Needed: the closing cover for the far end of a linear axis. Depths run from its joint face into the profile, heights from the base; the screw axis is at 27.9.
- The profile is 45 wide, with M3 threads at ±18, heights 11.5 and 39.5, and holes for 3 mm dowels at ±17, height 5.6. Its cavity is 37 wide from 17 to 33.5 high, and slopes in to a 14.4 mm slot at 42. A guide rail in it, with its top at 14.2, begins 6.25 deep.
- A ball bearing 13 across lies from 4.1 to 9.1 deep. It must be free to shift along the axis by a few tenths. Its load is about 10 N. The shaft ends at 2.5 deep.
- A buffer with a 22 mm flange, 19.2 mm spigot and 19.7 mm snap bead seats at 11.6 deep. Homing pushes it with 100 N.
- A plate 1 mm thick, with its top at 45.5, clamps a steel band; it is pressed at ±8, 3.4 deep.
- Sealing air enters through G1/8 from outside and must reach the profile past the bearing.
- Load plates pass over at 54. Yearly need: 6,000.

The cover is a 7 mm plate with a long boss, a ledge and pockets, so it is die-cast in A380 and painted. The bearing seat and dowel holes are cut in one set-up, which ties the bearing to the profile without adjustment.

The boss reaches 11.6 mm into the profile and brings the buffer to its place. The 13 mm H7 seat runs from 1.3 to 9.6 mm deep. The 5 mm bearing can shift in it as the screw and profile warm up.

The G1/8 thread runs in from the outer face to the bearing seat. A 2.5 mm cross hole at 2.6 mm deep passes through the boss just outside the bearing, so air reaches the profile without crossing the bearing's seals.

Corings 4 mm deep leave 3 mm of plate. The ledge reaches 6.5 mm over the profile and takes two M4 set screws for the band. Its underside clears the clamp plate by 0.4 mm. The screw pockets open sideways.

The part in FreeCAD (millimetres):

```python
"""End cover."""

import math

import FreeCAD as App
import Part
from FreeCAD import Vector

STROKE = 200
OVERRUN = 0.5  # the buffers stand so far beyond each end, which leaves the whole stroke at any tolerance
AXIS_Z = 27.9  # ball screw above the base
HOME_X = 79.7  # slide centre at zero stroke
DRAFT = 1  # outer faces of castings and mouldings, degrees
CORE_DRAFT = 3  # faces that shrink on to the die
CAST_R = 0.7  # inside corners of castings
EDGE, LEAD_IN = 0.3, 0.4  # chamfers of edges and small holes, and of seats
TAP_MOUTH = 0.15  # tapped holes are countersunk so far beyond the thread
PROFILE_L = 312.5
COVER_HOLES = [(y, z) for y in (-18, 18) for z in (11.5, 39.5)]
COVER_DOWELS = [(-17, 5.6), (17, 5.6)]
COVER_DOWEL_IN = 4.5
COVER_DOWEL_DRILL = 2.8
COVER_DOWEL_TIGHT = 2.98
REAM_ROOM = 0.5
M4 = (4, 0.7)
PORT_THREAD = (9.728, 0.907)  # G1/8 to ISO 228, for sealing air or vacuum
M3_CLEAR = 3.4
DRILL_POINT = 118
COVER_W, COVER_LOW, COVER_CHAMFER = 44, 0.5, 0.6
POCKET_W = 7  # screw pockets
LEDGE_W, LEDGE_L, LEDGE_Z, LEDGE_STEP = 28.6, 6.5, 45.9, 0.8  # band clamp
LEDGE_ARC = (2.2, 4.3)  # how far its step runs on to the cover, at the sides and in the middle
CLAMP_X, CLAMP_Y = 3.4, 8  # set screws, tightened to 0.2 N m; they press plate and band on the profile's lips
CORINGS = [(6.9, 7.9, 11.2, 9.2), (17, 25.5, 4.6, 18), (0, 43.85, 6.6, 3.4), (10.4, 42.4, 6.8, 3.8)]  # y, z, width, height
CORING_R = 1.5
BUFFER_SEAT_D, BUFFER_SEAT_L, BEAD_GROOVE_D, BEAD_GROOVE_W = 19, 2, 19.9, 1  # the buffer's bead snaps into the groove
DRIVE_T = 14.8
END_T, END_TOP, END_POCKET, END_DRAFT = 7, 49.6, 3, 2
END_X = DRIVE_T + PROFILE_L
END_CORING = 4
END_BOSS_D = 23.6
FLOAT_D = 13
FLOAT_SEAT_END, VENT_X, VENT_D = 1.3, 2.6, 2.5  # from the joint face
BUFFER_T = 2.5
STOP_FACE = 33
END_BOSS_L = END_X - (HOME_X + STROKE + OVERRUN + STOP_FACE + BUFFER_T)


def tan(degrees):
    return math.tan(math.radians(degrees))


def turned(outline, axis=Vector(0, 0, 1)):
    """A body of revolution: (radius, z) about z, or (x, radius) about x."""
    points = [Vector(a, 0, b) for a, b in outline]
    return Part.Face(Part.makePolygon(points + points[:1])).revolve(Vector(0, 0, 0), axis, 360)


def on_axis(outline):
    """A body of revolution about the ball screw's axis, from (x, radius)."""
    return turned(outline, Vector(1, 0, 0)).translated(Vector(0, 0, AXIS_Z))


def blind_hole(d, depth, drill, drill_depth, mouth=TAP_MOUTH):
    """A tapped or reamed hole down from z = 0, with its countersunk mouth, and the drilled hole and its point under it."""
    point = drill / 2 / tan(DRILL_POINT / 2)
    return turned([(0, 0), (d / 2 + mouth, 0), (d / 2, -mouth), (d / 2, -depth), (drill / 2, -depth), (drill / 2, -drill_depth), (0, -drill_depth - point)])


def open_hole(d, depth, mouth=TAP_MOUTH):
    """A hole down from z = 0, with its countersunk mouth."""
    return turned([(0, 0), (d / 2 + mouth, 0), (d / 2, -mouth), (d / 2, -depth), (0, -depth)])


def cover_outline(top, x, inset):
    """The cover's outline at x, drawn in by inset on all sides."""
    h, low, shoulder = COVER_W / 2 - inset, COVER_LOW + inset, top - LEDGE_STEP - inset
    c = COVER_CHAMFER - (2 - math.sqrt(2)) * inset
    r = COVER_CHAMFER - inset
    k = r * (1 - math.sqrt(0.5))
    sides = Part.makePolygon([Vector(x, y, z) for y, z in (
        (h, low + r), (h, shoulder - c), (h - c, shoulder), (c - h, shoulder), (-h, shoulder - c), (-h, low + r))])
    left = Part.Arc(Vector(x, -h, low + r), Vector(x, k - h, low + k), Vector(x, r - h, low)).toShape()
    bottom = Part.LineSegment(Vector(x, r - h, low), Vector(x, h - r, low)).toShape()
    right = Part.Arc(Vector(x, h - r, low), Vector(x, h - k, low + k), Vector(x, h, low + r)).toShape()
    return Part.Wire(sides.Edges + [left, bottom, right])


def ledge_block(top, end):
    """The band ledge from the joint face to x = end, with draft."""
    sections = []
    for x in (0, end):
        inset = abs(x) * tan(DRAFT)
        h, low, high = LEDGE_W / 2 - inset, LEDGE_Z + inset, top - inset
        sections.append(Part.makePolygon([Vector(x, -h, low), Vector(x, h, low), Vector(x, h, high), Vector(x, -h, high), Vector(x, -h, low)]))
    return Part.makeLoft(sections, True, True)


def rounded_rectangle(x, y, z, w, h, r):
    """A rectangle with round corners, square to the x axis and centred on (y, z)."""
    arcs = []
    for i, (side, up) in enumerate([(1, 1), (-1, 1), (-1, -1), (1, -1)]):
        centre = Vector(x, y + side * (w / 2 - r), z + up * (h / 2 - r))
        angles = [math.radians(90 * i + a) for a in (0, 45, 90)]
        arcs.append([centre + Vector(0, r * math.cos(a), r * math.sin(a)) for a in angles])
    edges = []
    for arc, following in zip(arcs, arcs[1:] + arcs[:1]):
        edges.append(Part.Arc(*arc).toShape())
        edges.append(Part.LineSegment(arc[2], following[0]).toShape())
    return Part.Wire(edges)


def screw_pocket(y, z, floor, depth):
    """A screw pocket from x = floor outward, open to the side."""
    side = math.copysign(1, y)
    far = y + side * POCKET_W
    sections = []
    for x, r in ((floor, POCKET_W / 2), (floor - depth, POCKET_W / 2 + depth * tan(CORE_DRAFT))):
        arc = Part.Arc(Vector(x, y, z - r), Vector(x, y - side * r, z), Vector(x, y, z + r)).toShape()
        sides = Part.makePolygon([Vector(x, y, z + r), Vector(x, far, z + r), Vector(x, far, z - r), Vector(x, y, z - r)])
        sections.append(Part.Wire([arc] + sides.Edges))
    return Part.makeLoft(sections, True, True)


def cover_casting(thickness, top, draft, pocket, coring, boss_d, boss_l):
    """The cover as cast: plate, band ledge, boss, screw pockets and corings."""
    # the ledge's step on the cover's top, ending in an arc
    arc = Part.Arc(Vector(-LEDGE_ARC[0], -LEDGE_W / 2, 0), Vector(-LEDGE_ARC[1], 0, 0), Vector(-LEDGE_ARC[0], LEDGE_W / 2, 0)).toShape()
    sides = Part.makePolygon([Vector(-LEDGE_ARC[0], LEDGE_W / 2, 0), Vector(1, LEDGE_W / 2 + 1, 0),
                              Vector(1, -LEDGE_W / 2 - 1, 0), Vector(-LEDGE_ARC[0], -LEDGE_W / 2, 0)])
    reach = Part.Face(Part.Wire([arc] + sides.Edges)).extrude(Vector(0, 0, top + 1))
    step = ledge_block(top, -LEDGE_ARC[1] - 1).common(reach)

    corings = []  # open toward the profile
    inset = coring * tan(CORE_DRAFT)
    for y, z, w, h in CORINGS:
        for centre in sorted({y, -y}):
            core = Part.makeLoft([rounded_rectangle(0, centre, z, w, h, CORING_R),
                                  rounded_rectangle(-coring, centre, z, w - 2 * inset, h - 2 * inset, CORING_R - inset)], True, True)
            corings.append(core.makeFillet(CAST_R, [e for e in core.Edges if e.CenterOfMass.x < -coring + 0.01]))

    plate = Part.makeLoft([cover_outline(top, 0, 0), cover_outline(top, -thickness, thickness * tan(draft))], True, True)

    # ledge, with a lead-in for the clamp plate
    ledge = ledge_block(top, LEDGE_L)
    end_edges = [e for e in ledge.Edges if e.CenterOfMass.x > LEDGE_L - 0.01]
    ledge = ledge.makeChamfer(EDGE, [min(end_edges, key=lambda e: e.CenterOfMass.z)])

    # boss
    boss = on_axis([(-1, 0), (boss_l, 0), (boss_l, boss_d / 2 - boss_l * tan(CORE_DRAFT)), (0, boss_d / 2), (0, boss_d / 2 + 1), (-1, boss_d / 2 + 1)])
    boss = boss.makeFillet(CAST_R, [e for e in boss.Edges if isinstance(e.Curve, Part.Circle) and abs(e.Curve.Radius - boss_d / 2) < 1e-6])

    # screw pockets, open to the sides
    pockets = [screw_pocket(y, z, pocket - thickness, pocket) for y, z in COVER_HOLES]

    cover = plate.multiFuse([step, ledge, boss]).removeSplitter()
    return cover.cut(corings + pockets)


def cover_cuts(thickness, top, boss_l):
    """Machined: the buffer's seat, two M4 for the set screws, four screw holes, two tight dowel holes."""
    floor = boss_l - BUFFER_SEAT_L
    cuts = [on_axis([(floor, 0), (floor, BEAD_GROOVE_D / 2), (floor + BEAD_GROOVE_W, BEAD_GROOVE_D / 2), (floor + BEAD_GROOVE_W, BUFFER_SEAT_D / 2),
                     (boss_l - LEAD_IN, BUFFER_SEAT_D / 2), (boss_l, BUFFER_SEAT_D / 2 + LEAD_IN), (boss_l, 0)])]
    for y in (-CLAMP_Y, CLAMP_Y):
        cuts.append(open_hole(M4[0], top - LEDGE_Z).translated(Vector(CLAMP_X, y, top)))
    for y, z in COVER_HOLES:
        cuts.append(Part.makeCylinder(M3_CLEAR / 2, thickness, Vector(-thickness, y, z), Vector(1, 0, 0)))
    for y, z in COVER_DOWELS:
        hole = blind_hole(COVER_DOWEL_TIGHT, COVER_DOWEL_IN, COVER_DOWEL_DRILL, COVER_DOWEL_IN + REAM_ROOM, EDGE)
        hole.Placement = App.Placement(Vector(0, y, z), App.Rotation(Vector(0, 1, 0), 90))
        cuts.append(hole)
    return cuts


def end_cover_casting():
    return cover_casting(END_T, END_TOP, END_DRAFT, END_POCKET, END_CORING, END_BOSS_D, END_BOSS_L)


seat, port = END_BOSS_L - BUFFER_SEAT_L, PORT_THREAD[0] / 2
cover = end_cover_casting()
cover = cover.cut(on_axis([(-END_T, 0), (-END_T, port + TAP_MOUTH), (TAP_MOUTH - END_T, port), (FLOAT_SEAT_END, port),  # air port
                           (FLOAT_SEAT_END, FLOAT_D / 2), (seat - LEAD_IN, FLOAT_D / 2), (seat, FLOAT_D / 2 + LEAD_IN), (seat, 0)]))  # bearing seat, H7
cover = cover.cut(cover_cuts(END_T, END_TOP, END_BOSS_L))
# leads the air round the bearing into the profile
vent = Part.makeCylinder(VENT_D / 2, END_BOSS_D + 1, Vector(VENT_X, -(END_BOSS_D + 1) / 2, AXIS_Z), Vector(0, 1, 0))
cover = cover.cut(vent)

result = cover.removeSplitter()
Part.show(result)
```
